- Stands on the top plate of a seabed float, at its nose. It carries a radio whip, and a block that holds down the shell's nose.
- Datum: the plate's top face, and the bar's front face, against which the block is drawn.
- Block: two level M6 screws, 64 mm apart and 14 mm up, reach 18 mm in from the front.
- Plate: two M6 bolts from below, 100 mm apart, 10 mm behind the front face, reach 15 mm up.
- Whip: an M10 base, 20 mm long, comes down midway between them, also 10 mm behind the front face.
- As the float sinks, water lifts the shell against the block with about 110 N, 33 mm ahead of the front face: the shell's floor lies under the block from 16 to 50 mm ahead.
- There are 44 mm between plate and shell.
- Seawater, up to a year; 30 a year.

Five threads from two directions have to share one small piece, so I start from a solid bar and keep the threads apart. The bar is 124 x 20 x 28 mm. The whip's thread is in the middle, the block's screws at ±32 mm and the plate's bolts at ±50 mm, so none cuts into another.

A height of 28 mm takes the whip's whole 20 mm base with 8 mm to spare, and puts the block's screws at half height. The depth of 20 mm takes their 18 mm.

The load is light. The block's 110 N acts 43 mm ahead of the plate's bolts, and the bar's heel lies 10 mm behind them. That pulls with about 580 N on two M6 bolts.

Grade 2 titanium holds its threads in seawater without pitting. The bar is milled from flat stock and tapped from two sides; all holes go through.

CAD program (CadQuery, mm):

```python
"""Nose bar. Carries the whip aerial and the nose block. The plate's top face is z = 0, and the bar's front face is y = -10."""

import cadquery as cq

O_DECK = 624
NOSE_DEPTH = 68
WHIP_BASE_D = 10
BLOCK_SCREWS = 64
BLOCK_SCREW_Z = 34
BAR_LENGTH, BAR_WIDTH, BAR_HEIGHT, BAR_BOLTS = 124, 20, 28, 100
ANCHOR_THICK = 20
BASE_THICK = 25
PLATE_THICK = 20
FRAME_GAP = 290
LEG_GAP = 201
BASE_TOP = ANCHOR_THICK + BASE_THICK
O_CRADLE_Z = BASE_TOP + LEG_GAP
O_TOP_Z = O_CRADLE_Z + PLATE_THICK + FRAME_GAP


def across(span, y=0):
    return [(span / 2, y), (-span / 2, y)]


BAR_SCREW_Z = O_DECK - NOSE_DEPTH + BLOCK_SCREW_Z - O_TOP_Z - PLATE_THICK

bar = (
    cq.Workplane("XY")
    .box(BAR_LENGTH, BAR_WIDTH, BAR_HEIGHT, centered=(True, True, False))
    .edges("|Z")
    .fillet(2)
    .faces(">Z")
    .workplane(origin=(0, 0, BAR_HEIGHT))
    .hole(WHIP_BASE_D)  # M10
    .pushPoints(across(BAR_BOLTS))
    .hole(6)  # M6
)
screws = (
    cq.Workplane("XZ")
    .pushPoints(across(BLOCK_SCREWS, BAR_SCREW_Z))
    .circle(6 / 2)
    .extrude(BAR_WIDTH, both=True)
)

result = bar.cut(screws)
```
